A small camera looks out of the side of a black, round phone stand, and its opening needs a bright metallic frame. Take the lens axis as datum, with depths from the stand's vertical axis. The stand's surface there is a cone of 24.3 mm radius that narrows upward by 1:100. The opening in it is 13 x 19.8 mm, with straight sides and arched ends. A black well, 12.8 x 19.6 mm, comes through and ends 25.2 mm out; the frame goes round it. Behind the wall, the well has two ears with 1.2 mm holes, 10.5 mm above and below the axis, whose rear faces lie 21.3 mm out. The wall is notched to let something reach those holes. Only fingers touch the frame. The yearly number is 100,000.

The frame has to cover the edge of the opening, follow a cone behind and look like metal. ABS takes chrome well, and a mould gives the curved back at no extra cost, so it is moulded and plated.

The outline is 15.4 x 22.2 mm, with a wall of 1.2 mm. That hides the opening's edge all round and leaves 0.1 mm to the black well. The front is flat, 25.5 mm out, so it stands 1.2 mm proud of the stand's surface in the middle and just ahead of the well. Its outer edge is rounded by 0.4 mm for the fingers.

Two 1.1 mm pegs reach back into the ears' holes. They set the frame square to the lens, while glue on the curved back holds it. Glue grips bare plastic better than chrome, so the back and the pegs are masked during plating. The mould parts along the curved back.

The part in build123d (millimetres):

```python
"""Bezel. About the lens axis. Two pegs locate it in the black well's ears."""

from build123d import *

SLOPE = 0.01  # draft of long walls, 1:100
LEAD_IN = 0.3
BODY_D = 50
BODY_Z = 8.3
BAND_Z = 60.8
BAND_H = 1.8
HEAD_Z = BAND_Z + BAND_H
TOP_Z = 99.2
LENS_Z, BEZEL_Y, BEZEL_W, BEZEL_H, BEZEL_CORNER, BEZEL_WALL = 79.3, -25.5, 15.4, 22.2, 4, 1.2
EAR_BACK = -21.3
BEZEL_PEG_D = 1.1
STAND = (Align.CENTER, Align.CENTER, Align.MIN)
BEZEL_PEG_Z = (BEZEL_H - BEZEL_WALL) / 2


def skin(z):
    """Outer radius of the body at height z."""
    return BODY_D / 2 - (z - BODY_Z) * SLOPE


def across(y):
    """The plane at y, with x and z as sketch axes; it faces the front."""
    return Plane.XZ.offset(-y)


def polygon(points, plane=Plane.XZ):
    with BuildSketch(plane) as sketch:
        Polygon(*points, align=None)
    return sketch.sketch


def oval(y, inset=0.0, height=BEZEL_H):
    """The bezel's outline: straight sides and arched ends."""
    with BuildSketch(across(y)) as sketch:
        Circle(height / 2 - inset)
        Rectangle(BEZEL_W - 2 * inset, 2 * height, mode=Mode.INTERSECT)
        fillet(sketch.vertices().filter_by(lambda v: abs(v.Y) > 1), BEZEL_CORNER - inset)
    return sketch.sketch


def chamfered_pin(d, length, lead=LEAD_IN, mode=Mode.ADD):
    """A round rib, peg or pin with a lead-in at its tip."""
    Cylinder(d / 2, length - lead, align=STAND, mode=mode)
    with Locations((0, 0, length - lead)):
        Cone(d / 2, d / 2 - lead, lead, align=STAND, mode=mode)


def cone_section(z0, z1, wall=0.0, zero=0.0):
    """Half section of the body's cone, less a wall, with heights counted from zero."""
    return polygon([(0, z0 - zero), (skin(z0) - wall, z0 - zero), (skin(z1) - wall, z1 - zero), (0, z1 - zero)])


with BuildPart() as bezel:
    extrude(oval(BEZEL_Y), -4)
    extrude(oval(BEZEL_Y, BEZEL_WALL), -4, mode=Mode.SUBTRACT)
    fillet(bezel.faces().sort_by(Axis.Y)[0].outer_wire().edges(), 0.4)
    revolve(cone_section(HEAD_Z, TOP_Z, zero=LENS_Z), Axis.Z, mode=Mode.SUBTRACT)
    with Locations(*[Location((0, BEZEL_Y + 0.6, s * BEZEL_PEG_Z), (-90, 0, 0)) for s in (1, -1)]):
        chamfered_pin(BEZEL_PEG_D, EAR_BACK - BEZEL_Y - 0.6)

result = bezel.part
```
